Some bars on our toy car are longer than any axle in the kit, so two axles have to be joined end to end. Four joints a car makes 200,000 pieces a year.

Measure from the plane where the axles meet. Each is a cross, 4.72 mm over arms 1.8 mm thick, on one common axis, and stops 0.1 mm short of that plane. The neighbouring pieces on the axles begin 8 mm either side of it.

The hardest case is the nose bar. When the car drives its outer end into furniture, it pushes with 6 N, 31 mm from the joint, square to the axis. The axles must not turn against each other. Children push the joint together and pull it apart by hand, and the piece should not stand out beyond an 8 mm square around the axis.

What matters is a straight joint that grips both axles equally. I use an ABS barrel, 15.8 mm long and 7.3 mm in diameter, with one cross hole right through. Two slides meet in the middle of the hole.

The draft makes the hole narrowest at that meeting plane and wider at the mouths. Each axle enters freely and is gripped over its last 3 mm, where one slot comes down to 1.73 mm against the 1.8 mm arm. The flanks of the cross stop the axles from turning. The fit needs a mould that is tuned to about 0.02 mm.

The nose load is 6 x 31 = 186 N mm. Round the cross hole the barrel's section modulus is about 30 mm³, so it bears 6 MPa. The barrel's diameter keeps it inside the 8 mm square, and flats and facets along it give fingers a hold. About 1 mm of wall remains at the slot ends.

The part in FreeCAD (millimetres):

```python
"""Axle joiner."""

import math

import FreeCAD as App
import Part
from FreeCAD import Vector

PITCH = 8
GAP = 0.1  # every piece ends this far inside its grid cell
CROSS_D, CROSS_ARM = 4.8, 1.85
CROSS_GRIP = 1.73  # one slot narrows to this at its inner corners and the other is clear, so the hub gives and a hand slides it on
TUBE_D = 7.3
TUBE_FLATS = 6.9
DRAFT = 0.6
OVER = 0.3  # cutters run this far past a face
O, X = Vector(0, 0, 0), Vector(1, 0, 0)


def cross_profile(x, grow):
    """The cross in the plane at x, with every side moved out by grow."""
    r, arm, grip = CROSS_D / 2, CROSS_ARM / 2, CROSS_GRIP / 2
    slope = (arm - grip) / (r - arm)
    rise = grow * math.hypot(1, slope)
    inner = grip + slope * grow + rise
    outer = arm + slope * grow + rise
    r, arm = r + grow, arm + grow
    half = [(arm, -r), (arm, -inner), (r, -outer), (r, outer), (arm, inner), (arm, r)]
    points = [Vector(x, y, z) for y, z in half + [(-y, -z) for y, z in half]]
    return Part.makePolygon(points + points[:1])


def cross_socket(depth):
    """Half of the cross hole: it widens from its waist at x = 0 to its mouth at x = depth."""
    length = depth + OVER
    grow = length * math.tan(math.radians(DRAFT))
    return Part.makeLoft([cross_profile(0, 0), cross_profile(length, grow)], True, True)


def tube(x0, x1):
    """A connector's barrel along x, with two flats and four facets."""
    length = x1 - x0
    width = TUBE_D + 1
    barrel = Part.makeCylinder(TUBE_D / 2, length, Vector(x0, 0, 0), X)
    flats = Part.makeBox(length, width, TUBE_FLATS, Vector(x0, -width / 2, -TUBE_FLATS / 2))
    facets = Part.makeBox(length, TUBE_FLATS, TUBE_FLATS, Vector(x0, -TUBE_FLATS / 2, -TUBE_FLATS / 2))
    facets.rotate(O, X, 45)
    return barrel.common(flats).common(facets)


socket = cross_socket(PITCH - GAP)
result = tube(GAP - PITCH, PITCH - GAP).cut(socket).cut(socket.mirror(O, X))
Part.show(result)
```
